The front cover of an outdoor charger closes on a plastic tub with 400 V inside. This seal lies between them and must hold IP54 for years.

It sits in a groove in the tub's rim. On its centreline the groove has two half circles of radius 142 mm, joined by two straights of 152 mm. It is 4.1 mm wide and 5 mm deep. The cover has a tongue on the same line, 1.4 mm wide at its tip, which enters the groove by 2.1 mm when the screws are tight.

We want a squeeze of 25 to 35 %. Less may leak where the plastic is uneven, and more would bend the cover between its screws.

The outside sees −35 to +55 °C, and the air inside reaches 74 °C. Technicians open the cover for service and should be able to reuse the seal. Quantity: 20,000 a year.

With the cover shut, 5 − 2.1 = 2.9 mm is left under the tongue. A round cord of 4 mm is squeezed there by 1.1 mm, or 28 %, inside the range asked for.

It also suits the groove's width, with 0.1 mm to spare. Solid rubber changes shape but not volume, so it needs somewhere to go. The cord's section is 12.6 mm², and the space under the tongue is 4.1 × 2.9 = 11.9 mm². The rest rises beside the tongue, which is much narrower than the groove.

The ring is moulded endless to the groove's own shape, about 1.2 m round. It has no butt joint that could open, and it lies in place without being stretched round the ends.

Silicone stays soft at −35 °C and bears 74 °C for long periods, so it springs back when the cover has been opened. The mould parts at half the cord's height. Any flash then points at the groove's sides, and the two sealing faces stay clean.

The part in OpenSCAD (millimetres):

```openscad
// Main gasket.

$fn = 360;

HEAD_STRAIGHT = 152;
ARC_Y = HEAD_STRAIGHT / 2;
GROOVE_R = 142;
CORD_D = 4;

// A section carried round the head: two half turns and two straights.
module carried_round() {
    for (a = [0, 180])
        rotate([0, 0, a])
            translate([0, ARC_Y, 0]) {
                rotate_extrude(angle = 180)
                    children();
                rotate([90, 0, 0])
                    linear_extrude(height = HEAD_STRAIGHT)
                        children();
            }
}

module cord() {
    translate([GROOVE_R, CORD_D / 2])
        circle(d = CORD_D, $fn = 48);
}

carried_round() cord();
```
